- The part forms the pivot bearing of a trailing arm that carries one wheel drive of an indoor robot. The arm swings 4.5 degrees each way.
- Datum: the end face of the fixed bar that holds the pivot screw. The screw's 10 mm shoulder stands 40 mm out of it, up to the head.
- Two flanged plastic bushes, 10 mm bore and 12 mm outside, go in from the ends. Each reaches 9 mm in; its flange is 18 mm across and 1 mm thick.
- The arm is a 5 mm mild steel plate with its inner face 8 mm from the datum. It has 15 mm of metal round the pivot's axis, and its hole will be cut to suit.
- Load: up to 14 N m of tilting moment, because the wheel stands outboard of the pivot.
- The wheel's alignment depends on this part standing square to the plate.
- Wet floors; 1200 a year.

The tilting moment sets the length. At 37.8 mm the sleeve and both flanges leave 0.2 mm of end play on the 40 mm of free shoulder, and the bushes stand as far apart as they can. Their middles are about 30 mm apart, so each takes 14 / 0.03 = 470 N, or 5 MPa on its 10 x 10 mm bore.

The sleeve is welded into the plate, so it is mild steel rather than a leaded free-cutting grade. A 24 mm collar lies against the plate's inner face and holds the sleeve square while it is welded. Beyond it the outside is 20 mm, which leaves a 4 mm wall round the finished bore and a full seat for the 18 mm flanges.

Welding pulls a bore out of round, and one turned to the full 12 mm would leave the reamer nothing to cut. So the bore is turned to 11.7 mm, and it is reamed to 12 mm once the sleeve is welded in. Its chamfers are 0.65 mm, of which the reamer leaves 0.5 mm to lead the bushes in. Sleeve and arm are zinc-plated together.

The model, in build123d:

```python
"""Pivot sleeve. From its inner end, which stands 1.1 mm out from the fixed bar's end face, with Z outward; the collar stands on the swing arm, and holds the sleeve square while it is welded."""

from build123d import *

LEAD_IN = 0.5
REDUCER_X = 148
HOUSING_FLANGE_T = 8
SWING_X = REDUCER_X + HOUSING_FLANGE_T
PIVOT_X = 148
PIVOT_L = 40
SLEEVE_D, SLEEVE_COLLAR, SLEEVE_BORE, SLEEVE_L = 20, 24, 12, PIVOT_L - 2.2
SLEEVE_X = PIVOT_X + (PIVOT_L - SLEEVE_L) / 2
REAM = 0.3  # the bore is turned this much under size, and reamed to SLEEVE_BORE after welding


def turned(outline):
    """A piece of revolution about Z, from (diameter, z) corners."""
    with BuildPart(mode=Mode.PRIVATE) as piece:
        with BuildSketch(Plane.XZ):
            Polygon(*[(d / 2, z) for d, z in outline], align=None)
        revolve(axis=Axis.Z)
    return piece.part


bore_d = SLEEVE_BORE - REAM

collar, c = SWING_X - SLEEVE_X, LEAD_IN
bore_c = c + REAM / 2  # the reamer leaves c of it

result = turned([(bore_d + 2 * bore_c, 0), (SLEEVE_COLLAR - 2 * c, 0), (SLEEVE_COLLAR, c), (SLEEVE_COLLAR, collar), (SLEEVE_D, collar), (SLEEVE_D, SLEEVE_L - c),
               (SLEEVE_D - 2 * c, SLEEVE_L), (bore_d + 2 * bore_c, SLEEVE_L), (bore_d, SLEEVE_L - bore_c), (bore_d, bore_c)])
```
